- Front sheet of a two-phase stepper's stator stack; the whole stack shares its outline. One a motor, 10,000 a year.
- Positions are from the motor axis.
- Rotor inside: 35.84 mm across, 50 teeth, 200 full steps a turn. The gap to it should be under 0.1 mm.
- Each phase has four coils of 42 turns in 0.475 mm wire, wound through the slots over moulded liners.
- M3 tie screws pass at (±16, ±25.5).
- The sheet behind has pegs, 1.52 mm across and 0.25 high, at (±25.5, ±16).
- A cap presses on the front face, which must be flat, and centres in the bore.
- M4 screws with 7 mm heads stand on a 47.14 mm square in front; a key must reach them past the stack.
- In the press the next stack follows at once and must come away freely. Frame: 57 mm square.

Eight coils mean eight poles, 45° apart. With 50 rotor teeth that is 6.25 pitches, so neighbouring poles stand a quarter pitch out of step, as two phases need. Each pole has six teeth at 7.2°, about 0.9 mm wide with 1.35 mm gaps. The pole is 5.6 mm wide, as much iron as its teeth together; the yoke is 3.5 mm at the middle of each side, more than half a pole. The slot mouths are 1.9 mm, wide enough for the wire.

The sheet is 0.5 mm M400-50A, stamped in a progressive die. Where the others have pegs, this one is pierced with 1.5 mm holes. The pegs behind grip in them and stop halfway through, so the stack ends flat and nothing catches the next one.

The bore is 36 mm, for a 0.08 mm gap. The corners are cut back to 19 mm from the centre lines, 1 mm clear of the M4 heads. Tie holes are 3.2 mm.

The model, in FreeCAD:

```python
"""Stator end lamination."""

import math
import FreeCAD as App
import Part
from FreeCAD import Vector

FRAME = 57
SHEET = 0.5
FLUTE_WALL = 19
FLUTE_R = 5
FLUTE_EDGE_R = 1.5
TIE_PITCH = (32, 51)
TIE_HOLE_D = 3.2
STATOR_BORE = 36
POLES, POLE_TEETH, POLE_W = 8, 6, 5.6  # a pole is as wide as its six teeth together
SHOE_BACK, YOKE = 20, 25  # from the axis to the flat back of a pole shoe, and to the yoke
SLOT_CORNER, SLOT_MOUTH = 26.4, 1.9
TOOTH_GAP, TOOTH_DEPTH = 1.35, 0.9  # leaves teeth of 0.4 of the pitch
LOCK_D = 1.5
STATOR_LOCK_PITCH = TIE_PITCH[::-1]
ROTOR_TEETH = 50
TOOTH_PITCH = 360 / ROTOR_TEETH

ORIGIN = Vector(0, 0, 0)
AXIS = Vector(0, 0, 1)


def polar(r, angle):
    return r * math.cos(math.radians(angle)), r * math.sin(math.radians(angle))


def corners(width, height):
    return [(i * width / 2, j * height / 2) for i, j in ((1, 1), (-1, 1), (-1, -1), (1, -1))]


TIES = corners(*TIE_PITCH)
STATOR_LOCKS = corners(*STATOR_LOCK_PITCH)
POLE_ANGLES = [360 / POLES * k for k in range(POLES)]
HALF_POLE = 180 / POLES


def motor_body():
    """The square frame with its four corner flutes."""
    wide = Part.makeBox(FRAME, 2 * FLUTE_WALL, SHEET, Vector(-FRAME / 2, -FLUTE_WALL, 0))
    tall = Part.makeBox(2 * FLUTE_WALL, FRAME, SHEET, Vector(-FLUTE_WALL, -FRAME / 2, 0))
    body = wide.fuse(tall).removeSplitter()

    def upright_edges(shape, outer):
        edges = []
        for e in shape.Edges:
            box, c = e.BoundBox, e.CenterOfMass
            upright = box.XLength < 0.01 and box.YLength < 0.01
            if upright and (max(abs(c.x), abs(c.y)) > FRAME / 2 - 0.01) == outer:
                edges.append(e)
        return edges

    body = body.makeFillet(FLUTE_EDGE_R, upright_edges(body, True))
    # the flute roots are the only upright edges on the diagonals
    roots = [e for e in upright_edges(body, False)
             if abs(abs(e.CenterOfMass.x) - FLUTE_WALL) < 0.01
             and abs(abs(e.CenterOfMass.y) - FLUTE_WALL) < 0.01]
    return body.makeFillet(FLUTE_R, roots)


def slot_corners():
    """The winding slot between the first two poles, counter-clockwise."""
    side = POLE_W / 2
    c, s = polar(1, HALF_POLE)
    half = [(SHOE_BACK, side), (YOKE, side), (YOKE, (SLOT_CORNER - YOKE * c) / s)]
    c2, s2 = polar(1, 2 * HALF_POLE)
    other = [(u * c2 + v * s2, u * s2 - v * c2) for u, v in reversed(half)]
    return [*half, *other, polar(SHOE_BACK / c, HALF_POLE)]


def winding_slot():
    points = [Vector(x, y, 0) for x, y in slot_corners()]
    slot = Part.Face(Part.makePolygon(points + points[:1])).extrude(Vector(0, 0, SHEET))
    mouth_from = STATOR_BORE / 2 - 1
    mouth = Part.makeBox(YOKE - 1 - mouth_from, SLOT_MOUTH, SHEET, Vector(mouth_from, -SLOT_MOUTH / 2, 0))
    return slot.fuse(mouth.rotated(ORIGIN, AXIS, HALF_POLE)).removeSplitter()


def tooth_gap():
    """The round-bottomed gap between two teeth, on the x axis and open to the bore."""
    r = TOOTH_GAP / 2
    inner = STATOR_BORE / 2 - TOOTH_DEPTH
    outer = STATOR_BORE / 2 + TOOTH_DEPTH
    a, b = Vector(inner, -r, 0), Vector(outer - r, -r, 0)
    c, d = Vector(outer - r, r, 0), Vector(inner, r, 0)
    wire = Part.Wire([
        Part.LineSegment(a, b).toShape(),
        Part.Arc(b, Vector(outer, 0, 0), c).toShape(),
        Part.LineSegment(c, d).toShape(),
        Part.LineSegment(d, a).toShape(),
    ])
    return Part.Face(wire).extrude(Vector(0, 0, SHEET))


def pole_gap_angles():
    return [pole + TOOTH_PITCH * (k - (POLE_TEETH - 2) / 2) for pole in POLE_ANGLES for k in range(POLE_TEETH - 1)]


def holes(places, diameter):
    return [Part.makeCylinder(diameter / 2, SHEET, Vector(x, y, 0)) for x, y in places]


slot = winding_slot()
gap = tooth_gap()

sheet = motor_body()
sheet = sheet.cut(Part.makeCylinder(STATOR_BORE / 2, SHEET))
sheet = sheet.cut([slot.rotated(ORIGIN, AXIS, a) for a in POLE_ANGLES])
sheet = sheet.cut([gap.rotated(ORIGIN, AXIS, a) for a in pole_gap_angles()])
sheet = sheet.cut(holes(TIES, TIE_HOLE_D) + holes(STATOR_LOCKS, LOCK_D))

result = sheet
Part.show(result)
```
